Warm copper slowly loses its spring. This part backs up a copper contact in a meter adapter's jaw, so that the two together keep pressing about 78 N on the blade at up to 105 °C.

The contact is 18 mm wide and 1.6 mm thick. Its back is flat at x = 4.1 from the blade's middle plane, from z = 6 to about z = 23 above the adapter's back, then leans in by 6 degrees up to about z = 37. A 2.4 mm slit from z = 19.8 upwards splits it into two fingers, which move separately, about 0.4 mm each when the blade enters.

Fix it with the contact's own 3 mm rivets: y = ±4.5 at z = 16.5, and y = 0 at z = 10.5. Above z = 26 a plastic wall stands 5.5 mm from the blade's middle plane. It need not carry current. Twelve go in each adapter, 120,000 a year.

Stainless 301 strip keeps its force at 105 °C and needs no plating, so it takes over the pressing from the copper. It is 0.8 mm thick, which keeps its outer face at x = 4.9, clear of the plastic wall even with the blade in.

The flat foot lies on the contact's back and shares its three rivets through 3.2 mm holes. At z = 25 a knee with 6.4 mm inside radius turns the leaf inwards, and it bears on the contact at about z = 36, close below the blade's grip. The tip then turns away, so that a smooth bend touches the copper and no cut edge.

A 2.4 mm slit matches the contact's, so each copper finger has its own spring finger. The shape here is the fitted one. The progressive die bends the knee 3.5 degrees further, so that the spring already presses before the blade arrives.

The part in build123d (millimetres):

```python
"""Jaw spring."""

from math import cos, radians, sin, tan
from build123d import *

JAW_W, JAW_SLIT, JAW_GRIP, JAW_TIP, JAW_LEAN, FLARE, CONTACT_T = 18, 2.4, 41, 46, 6, 22, 1.6
JAW_GAP, CONTACT_R = 1.9, 14  # the gap as formed, which the springs close to 1.6; a broad crest eases the blade in
SPRING_T, SPRING_R, SPRING_KNEE, SPRING_GRIP = 0.8, 6.4, 25, 37.5
RIVET_HOLE = 3.2
RIVET_GAP = 9
RIVET_EDGE = 4.5
BAR_T = 5
BAR_H, BAR_Z = 15, 6  # height of the copper bar that the jaw is riveted to, and its lower edge above the adapter's back
BAR_TOP = BAR_Z + BAR_H
RIVETS = [(-RIVET_GAP / 2, BAR_TOP - RIVET_EDGE), (RIVET_GAP / 2, BAR_TOP - RIVET_EDGE), (0, BAR_Z + RIVET_EDGE)]  # the upper pair takes the blade's prying
CONTACT_X = (BAR_T + CONTACT_T) / 2
JAW_SLOPE = tan(radians(JAW_LEAN))
ROUNDING = (CONTACT_R + CONTACT_T / 2) * (tan(radians(JAW_LEAN + FLARE) / 2) * sin(radians(JAW_LEAN)) + cos(radians(JAW_LEAN)) - 1)
GRIP_X = (JAW_GAP + CONTACT_T) / 2 - ROUNDING
JAW_KNEE = JAW_GRIP - (CONTACT_X - GRIP_X) / JAW_SLOPE
SPRING_X = CONTACT_X + (CONTACT_T + SPRING_T) / 2
PRESS_X = SPRING_X - (SPRING_GRIP - JAW_KNEE) * JAW_SLOPE
SPRING = [(SPRING_X, BAR_Z), (SPRING_X, SPRING_KNEE), (PRESS_X, SPRING_GRIP), (PRESS_X + 1, SPRING_GRIP + 4)]
GRIP = BAR_T + 2 * (CONTACT_T + SPRING_T)


def band(points, width, radius):
    """A face of even width along a middle line with rounded corners."""
    with BuildSketch() as face:
        with BuildLine() as line:
            FilletPolyline(*points, radius=radius) if len(points) > 2 else Line(*points)
        trace(line.edges(), line_width=width)
    return face.sketch


path = SPRING
t = SPRING_T
r = SPRING_R

with BuildPart() as leaf:
    with BuildSketch(Plane.XZ):
        add(band(path, t, r + t / 2))
    extrude(amount=JAW_W / 2, both=True)
    with BuildSketch(Plane.YZ):
        with Locations(RIVETS):
            Circle(RIVET_HOLE / 2)
        with Locations((0, JAW_TIP)):
            SlotCenterToCenter(2 * (JAW_TIP - BAR_TOP), JAW_SLIT, rotation=90)
    extrude(amount=GRIP, mode=Mode.SUBTRACT)

result = leaf.part
```
